An internal gear turns the aluminium housing of a motor wheel. Zero is the end that enters the housing first.

The housing offers a bore of 107 mm, 15 deep, with a shoulder at the bottom that is open to 101. The gear must never turn or creep in it, and the assembler shouldn't have to line it up.

Three nylon planets run inside, module 0.9, 20° pressure angle, 42 teeth. Their centres are at radius 29.7 and their faces run from 0.5 to 14.5. Their teeth are 0.1 thicker than standard and swell a little with damp. The ratio calls for 108 teeth here. At final assembly the planets slide in from the open end, at 15.

The peak torque is 30 N m, which is 206 N on each mesh, in both directions and in grease. Planned output is 5,000 a year, at a tight cost.

Cutting 108 internal teeth one after another is slow, so the ring is pressed from steel powder round a toothed core and sintered. Only its outside and the tooth chamfers are turned.

It is held by a straight knurl, whose crests stand 0.1 a side over the bore, within 0.02, and bite into the softer aluminium at any angle. A key would need lining up. The first 4.5 mm are a plain pilot of 106.6 that starts the ring square in its bore.

The press closes the ring, and I allow 0.08 a side for it: the teeth are formed that much further out. Under the pilot 3.5 mm of steel remains behind the tooth gaps.

The ring is 15 wide, so the 14 mm planets stay inside it with 0.5 at each end. Its teeth are 0.26 thinner than standard, to suit the thicker nylon and leave backlash. The tooth ends at 15 are chamfered, and the planets find their way in.

The part in CadQuery (millimetres):

```python
"""Ring gear."""

import math
import cadquery as cq

EDGE = 0.3
KNURL_PRESS = 0.03  # a side: the knurl is drawn as a plain band that much over the bore; its real crests stand 0.1 over the bore
MODULE, PRESSURE_ANGLE = 0.9, 20
SUN_TEETH = 24
PLANET_TEETH = 42
RING_TEETH = SUN_TEETH + 2 * PLANET_TEETH
BACKLASH, NYLON_EXTRA = 0.16, 0.1  # the nylon teeth are that much thicker, and the steel ones give it up with the backlash
STEEL_THINNING = BACKLASH + NYLON_EXTRA
TOOTH_LEAD, TOOTH_LEAD_H, PUNCH_LAND = 0.8, 1.5, 0.2  # the chamfer on tooth ends that slide into mesh: along and down the tooth
RING_W, RING_R = 15, 53.5
RING_PILOT_R, RING_PILOT_L = 53.3, 4.5  # the rest is straight-knurled
RING_CLOSURE = 0.08  # a side: the ring closes by up to so much as it is pressed in, and its teeth are formed that much further out


def polar(r, degrees):
    return r * math.cos(math.radians(degrees)), r * math.sin(math.radians(degrees))


def lean(height, degrees):
    """How far a drafted wall of that height leans."""
    return height * math.tan(math.radians(degrees))


def ring_outline():
    """The room inside the ring gear: involute gaps, the first on +x, their profile shifted outward by the closure."""
    pitch, step = MODULE * RING_TEETH / 2, 360 / RING_TEETH
    base = pitch * math.cos(math.radians(PRESSURE_ANGLE))
    tip, root = pitch + RING_CLOSURE + 1.25 * MODULE, pitch + RING_CLOSURE - MODULE
    middle = 0.6 * root + 0.4 * tip

    def involute(r):
        angle = math.acos(base / r)
        return math.tan(angle) - angle

    thick = math.pi * MODULE / 2 + 2 * lean(RING_CLOSURE, PRESSURE_ANGLE) + STEEL_THINNING
    at_root, at_middle, at_tip = (
        math.degrees(thick / 2 / pitch + involute(pitch) - involute(r)) for r in (root, middle, tip)
    )
    outline = cq.Workplane("XY").moveTo(*polar(root, -at_root))
    for k in range(RING_TEETH):
        a = k * step
        outline = (
            outline
            .threePointArc(polar(middle, a - at_middle), polar(tip, a - at_tip))
            .threePointArc(polar(tip, a), polar(tip, a + at_tip))
            .threePointArc(polar(middle, a + at_middle), polar(root, a + at_root))
            .threePointArc(polar(root, a + step / 2), polar(root, a + step - at_root))
        )
    return outline.close()


RING_TIP_R = MODULE * (RING_TEETH / 2 - 1) + RING_CLOSURE
RING_PILOT = [(RING_PILOT_R - PUNCH_LAND - EDGE, 0), (RING_PILOT_R - PUNCH_LAND, EDGE), (RING_PILOT_R, EDGE), (RING_PILOT_R, RING_PILOT_L)]
RING_KNURL = [
    (RING_R + KNURL_PRESS, RING_PILOT_L + 1),
    (RING_R + KNURL_PRESS, RING_W - EDGE),
    (RING_R + KNURL_PRESS - EDGE, RING_W),
]
RING_LEAD = [(RING_TIP_R + TOOTH_LEAD_H, RING_W), (RING_TIP_R - TOOTH_LEAD_H, RING_W - 2 * TOOTH_LEAD)]

ring = (
    cq.Workplane("XZ")
    .polyline([(RING_TIP_R - TOOTH_LEAD_H, 0), *RING_PILOT, *RING_KNURL, *RING_LEAD])
    .close()
    .revolve(360, (0, 0, 0), (0, 1, 0))
    .cut(ring_outline().extrude(RING_W))
)

result = ring
```
